This part holds a satellite receiver with a compass on top of a drone's mast. Zero is the face that the receiver is taped to; x points to the craft's left and the nose lies along −y.

The receiver is round, 44 mm across, and weighs 24 g. A cover 55 mm square goes over it; a slot in the cover, toward +x, takes the outlet of the receiver's lead and so sets the receiver's angle. The cover is held from below by four 2.2 mm tapping screws, 6.5 mm long, at x and y ±22; they need 4.5 mm in the cover. From beneath comes a 5 mm aluminium rod, ending 2 mm under the face. A 2 mm cross hole, 8 mm from its end, takes a spring pin 12 mm long. That hole runs level at −40 degrees from x, and the compass must always face the nose. Landing shocks of 3 g. Keep steel small and few. 150 a year.

The compass relies on this part for its heading, and glue alone would leave the angle to the assembler. So the boss has a 2 mm cross hole at the rod's own −40 degrees, 10 mm below the face, and the pin fits only when the square plate is straight to the craft. It would also fit with the plate turned by 180 degrees, and the cover, which sets the receiver's angle, fits its square of screws at any quarter turn, so that has to be checked at assembly: the lead's outlet must point to the craft's left.

The plate is 55 mm square and 2 mm thick, so the screws keep 4.5 mm for the cover. Inside the screws, a disc 50 mm across adds 2.5 mm underneath and stiffens it under the receiver. From there a cone narrows from 16 to 9 mm round the rod. The rod's 5.3 mm bore is 14 mm deep and leaves room for glue. At the pin the cone is about 12.6 mm thick, so the 12 mm pin stays inside.

PA12 is non-magnetic and light at the mast's top. Plate, cone and angled hole print in one piece, with no tooling for 150 a year.

CAD program (build123d, mm):

```python
"""Antenna seat."""

import math
from build123d import *

MAST_WAY = 230
MAST_D = 5
MAST_PIN, MAST_PIN_Z = (2, 12), 8  # the spring pin that keeps the compass facing forward: diameter and length, then its distance from the rod's end
SEAT_T, SEAT_BOSS = 2, 14
CASE = 55
CASE_SCREW = 22
UP = (Align.CENTER, Align.CENTER, Align.MIN)
DOWN = (Align.CENTER, Align.CENTER, Align.MAX)
Z = Vector(0, 0, 1)


def turned(point, angle):
    c, s = math.cos(math.radians(angle)), math.sin(math.radians(angle))
    return (point[0] * c - point[1] * s, point[0] * s + point[1] * c)


def rod(at, way, d, length, mode=Mode.ADD):
    with Locations(Plane(at, z_dir=way)):
        Cylinder(d / 2, length, align=UP, mode=mode)


def bore(at, way, d, depth):
    rod(at, way, d, depth, Mode.SUBTRACT)


def holes(points, d):
    with Locations(*points):
        Circle(d / 2, mode=Mode.SUBTRACT)


CASE_HOLES = [(x, y) for x in (-CASE_SCREW, CASE_SCREW) for y in (-CASE_SCREW, CASE_SCREW)]

with BuildPart() as seat:
    with BuildSketch():
        RectangleRounded(CASE, CASE, 1.5)
        holes(CASE_HOLES, 2.5)
    extrude(amount=-SEAT_T)
    rod((0, 0, -SEAT_T), -Z, CASE - 5, 2.5)
    with Locations((0, 0, -SEAT_T - 2.5)):
        Cone(4.5, 8, SEAT_BOSS - 2.5, align=DOWN)
    bore((0, 0, -SEAT_T), -Z, MAST_D + 0.3, SEAT_BOSS)
    across = Vector(turned((0, 1), MAST_WAY))
    bore(across * -SEAT_BOSS - Z * (SEAT_T + MAST_PIN_Z), across, MAST_PIN[0], 2 * SEAT_BOSS)

result = seat.part
```
